Job: carry the light of two lamp groups to a robot's two eyes, evenly, with none crossing over or leaking into the head.

Datum is the centre of the face, on the plane where the window is seated. X is sideways, Y up, and depths run back into the head.

- Eyes: centred on X ±9.55, Y 4. Each has a milky film 10.6 mm square, whose back is at depth 0.3. The heart in front of it is 7.6 mm across.
- Eye openings in the head: one round each film, 10.9 mm square with corners of 2.15 mm radius, from depth 0 to 1.6.
- Lamps: they hang under the front edge of a circuit board and shine level at the eyes. The board's edge is at depth 5.85, its underside at Y 5.5 and its top at Y 6.5.
- Fixing boss on the head: at X 0, Y 9.4, its end at depth 4.65. The screw is 1.7 x 6 mm, and its tip must not reach the window's seat.

There is no load but its own weight and road shake. The car may reach 85 °C. Make 100,000 a year.

White ABS scatters the light; whether walls of 1 mm let too much through has to be tested. Two boxes on a common bridge make one moulding that needs one screw. Their front ends reach 1.1 mm into the eye openings, with about 0.14 mm a side, which keeps the part from turning on that screw.

Each box is 10.6 mm square outside, like the film, and opens to 8.5 mm, which leaves 0.45 mm round the heart. It is 5.15 mm deep. That leaves 0.2 mm to the film in front and 0.2 mm to the board's edge behind, so neither is pressed.

The back wall has a window of 7.1 x 2.1 mm behind each eye, centred at Y 4.75, for the level light of the lamps. That is 0.3 mm more all round than the lamps, whose size the brief leaves open. So the board's designer is asked for two side-view lamps behind each eye, centred on it and close under the board, with their faces level with its edge. The pair is to be 6.5 mm wide, with no more than 0.5 mm between the two, and 1.5 mm high.

Larger windows let light into the head, which the job forbids. One of 7.9 x 4.4 mm, centred at Y 4.6, runs from 3.1 mm below the board to 0.3 mm above it, and is open wherever no lamp stands behind it, so light that the film throws back gets out and can cross to the other eye. The smaller window ends at Y 5.8, in front of the board's edge, and at Y 3.7, just under the lamps. Some light can still get out by the gaps round and between the lamps, and by the 0.2 mm behind the wall. The smaller windows also trim the spread of the lamps, so what still gets out by the gaps, and whether the hearts are lit evenly down to their tips, have to be tested along with the walls.

The screw sets the thickness at the boss. With the 1 mm bridge alone, its tip would pass the window's seat by 0.35 mm. A pad of 0.9 mm behind the bridge stops it 0.55 mm short.

CAD program (CadQuery, mm):

```python
"""Light baffle. Two white light boxes on a bridge; Z points out of the face.

z = 0 is the back of the bridge, at depth 5.65. Names in _Y are places along the head, from its middle toward the rear;
names in _Z are heights, which the brief calls Y.
"""

import math
import cadquery as cq

DRAFT = 0.7
SLOPE = math.tan(math.radians(DRAFT))
PLAY = 0.1
FACE_Y = -21
WINDOW_T = 2
MASK_T = 0.15
DIFFUSER_T = 0.3
RECESS_Y = FACE_Y + WINDOW_T + MASK_T
EYE_X = 9.55
EYE_Z = 4
EYE_W, EYE_R, EYE_CLEAR, BAFFLE_T = 10.6, 2, 8.5, 1
BAFFLE_SCREW_Z, BAFFLE_Y, BAFFLE_PAD = 9.4, -13.2, 0.9
BOARD_Z = 5.5  # the board's underside, from which the lamps hang
LAMPS_W, LAMPS_H, LAMP_GAP = 6.5, 1.5, 0.3  # the pair of lamps behind each eye, and the gap round it, kept small since light can get out there into the head
BAFFLE_H = BAFFLE_Y - RECESS_Y - DIFFUSER_T - 2 * PLAY
CLEAR_D = 1.9
BOSS_D = 3.8


def pair(x, y):
    return [(-x, y), (x, y)]


def grown(size, length):
    """The size at the root of a drafted feature that ends at this size."""
    return size + 2 * SLOPE * length


def rounded_pair(x, y, width, height, radius):
    """A rounded rectangle behind each eye."""
    return cq.Sketch().push(pair(x, y)).rect(width, height).reset().vertices().fillet(radius).reset()


eye_w = grown(EYE_W, BAFFLE_H)
baffle = (
    cq.Workplane("XY")
    .placeSketch(rounded_pair(EYE_X, EYE_Z, eye_w, eye_w, EYE_R))
    .extrude(BAFFLE_H, taper=DRAFT)
)
bridge = cq.Workplane("XY").center(0, BAFFLE_SCREW_Z - 2.6).rect(2 * EYE_X, 4.4).extrude(BAFFLE_T)
screw = cq.Workplane("XY", origin=(0, BAFFLE_SCREW_Z, 0))
baffle = (
    baffle.union(bridge)
    .union(screw.circle(BOSS_D / 2 + 0.4).extrude(BAFFLE_T))
    .union(screw.circle(BOSS_D / 2).extrude(-BAFFLE_PAD))
    .copyWorkplane(cq.Workplane("XY", origin=(0, BAFFLE_SCREW_Z, BAFFLE_T)))
    .hole(CLEAR_D)
)
baffle = baffle.cut(
    cq.Workplane(cq.Plane(origin=(0, 0, BAFFLE_H), xDir=(-1, 0, 0), normal=(0, 0, -1)))
    .placeSketch(rounded_pair(EYE_X, EYE_Z, EYE_CLEAR, EYE_CLEAR, 1.1))
    .extrude(BAFFLE_H - BAFFLE_T, taper=DRAFT)
)
# windows through which the lamps under the board's edge shine in
baffle = baffle.cut(
    cq.Workplane("XY")
    .placeSketch(
        rounded_pair(EYE_X, BOARD_Z - LAMPS_H / 2, LAMPS_W + 2 * LAMP_GAP, LAMPS_H + 2 * LAMP_GAP, LAMP_GAP)
    )
    .extrude(BAFFLE_T)
)

result = baffle
```
